Behind an upright 12 mm stand plate, and square to it, this part carries the slide that raises and lowers an inspection camera. Take the plate's rear face and the top of the common foot plate as datums: the slide's body is 32 mm wide and 66 mm long, centred 26 mm behind the plate, from 230 to 296 mm up, and has two M4 threads in its back, 12 and 54 mm above its lower end and 10 mm to either side of its middle, the lower one toward the stand. The moving load is 0.9 kg with its centre up to 66 mm off the mounting face, the foot plate reaches 72 mm behind the stand, and the picture must stay steady; four a year.

A steady picture asks for stiffness in two directions. The mast is a flat bar of 6061-T6, 52 x 12 mm and 300 mm high, screwed by its edge to the stand plate. Each plate braces the other across its thin direction, so neither needs ribs. The camera's moment is small: 0.9 x 9.81 x 0.066 = 0.6 N m.

At 52 mm wide it leaves 10 mm on each side of the slide, and its top stands 4 mm above it. The slide's M4 screws come from the far face and are sunk in counterbores.

The front edge takes three M5 threads, 40, 130 and 255 mm up. The highest lies level with the slide, where the load comes in. A fourth M5 in the lower end, 42 mm behind the stand, ties the mast to the foot. A 12 mm edge leaves 3.5 mm beside each thread.

A plain bar could be screwed to nothing, so the mast has six holes: the four M5 threads in the middle of the 12 mm thickness, 11 mm deep in the front edge and 9 mm deep in the lower end, and two 4.5 mm through holes for the slide, one 242 mm up and 16 mm behind the stand, the other 284 mm up and 36 mm behind it, both counterbored 8 mm wide and 4.5 mm deep from the far face.

CAD program (CadQuery, mm):

```python
"""Camera mast, a flat bar with six holes.

The stand plate's rear face lies at y = 368 and the foot plate's top at z = 860; the slide sits on the face at x = 12.
"""

import cadquery as cq

BEAM = 60
TOP_Z = 770
DECK_T = 20
DECK_Z = TOP_Z + BEAM + DECK_T
STAND_T, FOOT_T = 12, 10
LOADER_Y = 356
MAST_Y = 420
MAST_TOP = 1160

REAR_Y = LOADER_Y + STAND_T
FOOT_Z = DECK_Z + FOOT_T
TAP_D, PITCH = 5, 0.8  # M5
PILOT_D = TAP_D - PITCH


def pilot_depth(depth):
    """How deep the drill runs, at its full diameter, under a blind thread."""
    return depth + 2 * PITCH


part = cq.Workplane("XY", origin=(0, REAR_Y, FOOT_Z)).box(
    STAND_T, MAST_Y - REAR_Y, MAST_TOP - FOOT_Z, centered=False
)

# M5, to the stand
part = (
    part.copyWorkplane(cq.Workplane("XZ", origin=(0, REAR_Y, FOOT_Z)))
    .pushPoints([(STAND_T / 2, z) for z in (40, 130, 255)])
    .cboreHole(PILOT_D, TAP_D, 11, pilot_depth(11))
)

# M5, to the foot
part = (
    part.copyWorkplane(cq.Workplane("YX", origin=(0, 0, FOOT_Z)))
    .pushPoints([(MAST_Y - 10, STAND_T / 2)])
    .cboreHole(PILOT_D, TAP_D, 9, pilot_depth(9))
)

# the slide's M4 screws
part = (
    part.copyWorkplane(cq.Workplane("ZY", origin=(0, REAR_Y, FOOT_Z)))
    .pushPoints([(z, y) for y, z in ((16, 242), (36, 284))])
    .cboreHole(4.5, 8, 4.5)
)

result = part
```
